The plastic dome over a drone's electronics has to come off for service. At its nose it needs two small brackets, 400 a year, that stay on the dome and screw to the frame.

Take the screw's axis at the plate's top face as datum. The dome's outer face would meet the plate 7.1 mm from that axis, and leans away from the screw by 26° from vertical. The bracket is bonded to this face. An M3 x 6 button screw, head 5.7 mm across, passes the bracket and a 1.5 mm plate, and needs at least 3 mm of thread in the block below.

The dome weighs under 0.1 kg and hangs on four brackets, so a landing at three times weight puts less than 1 N on each. Sun and dry weather.

With less than 1 N to carry, the clip is sized by the screw and the bond. A strip of 0.8 mm 5052 sheet, 12 mm wide, is laser-cut and bent once. This alloy takes an inside radius equal to its thickness, which keeps the bend short.

The bend is 64°, so the tab lies flat on a wall that leans 26°. The tab's straight part is 8 mm long and gives about 96 mm² for the adhesive.

The foot stays flat for 6.1 mm from the screw toward the dome, and the head needs 2.85, so the head clears the bend. On the other side the foot ends 5 mm from the axis, with 2 mm corners for fingers. At 0.8 mm thick it leaves the screw 6 − 1.5 − 0.8 = 3.7 mm of thread. The hole is 3.4 mm, which lets the dome settle before the screws are tightened.

The model, in build123d:

```python
"""Nose clip."""

from math import radians, tan
from build123d import *

M3_CLEAR = 3.4
DOME_CLIP_T, DOME_CLIP_W, DOME_CLIP_R, DOME_CLIP_TAIL, DOME_CLIP_TAB, DOME_CLIP_CORNER_R = 0.8, 12, 0.8, 5, 8, 2
NOSE_CLIP = dict(turn=49.5, reach=7.1, lean=26)  # way that the foot points once on the drone (not used here: the foot is drawn along x), screw to dome, slope of the tab


def dome_clip(reach, lean, **_):
    """An angle that is bonded to the dome and screwed to the frame; the screw stands at the origin."""
    bend, outer = 90 - lean, DOME_CLIP_R + DOME_CLIP_T
    foot = reach - outer * tan(radians(bend / 2))
    with BuildPart() as clip:
        with BuildSketch(Plane.XZ):
            with BuildLine():
                Line((DOME_CLIP_TAIL, 0), (-foot, 0))
                heel = CenterArc((-foot, outer), outer, -90, -bend)
                tab = PolarLine(heel @ 1, DOME_CLIP_TAB, 180 - bend)
                end = PolarLine(tab @ 1, DOME_CLIP_T, 90 - bend)
                inner = CenterArc((-foot, outer), DOME_CLIP_R, -90, -bend)
                Line(end @ 1, inner @ 1)
                Polyline(inner @ 0, (DOME_CLIP_TAIL, DOME_CLIP_T), (DOME_CLIP_TAIL, 0))
            make_face()
        extrude(amount=DOME_CLIP_W / 2, both=True)
        fillet(clip.edges().filter_by(Axis.Z).group_by(Axis.X)[-1], DOME_CLIP_CORNER_R)
        Hole(M3_CLEAR / 2)
    return clip.part


result = dome_clip(**NOSE_CLIP)
```
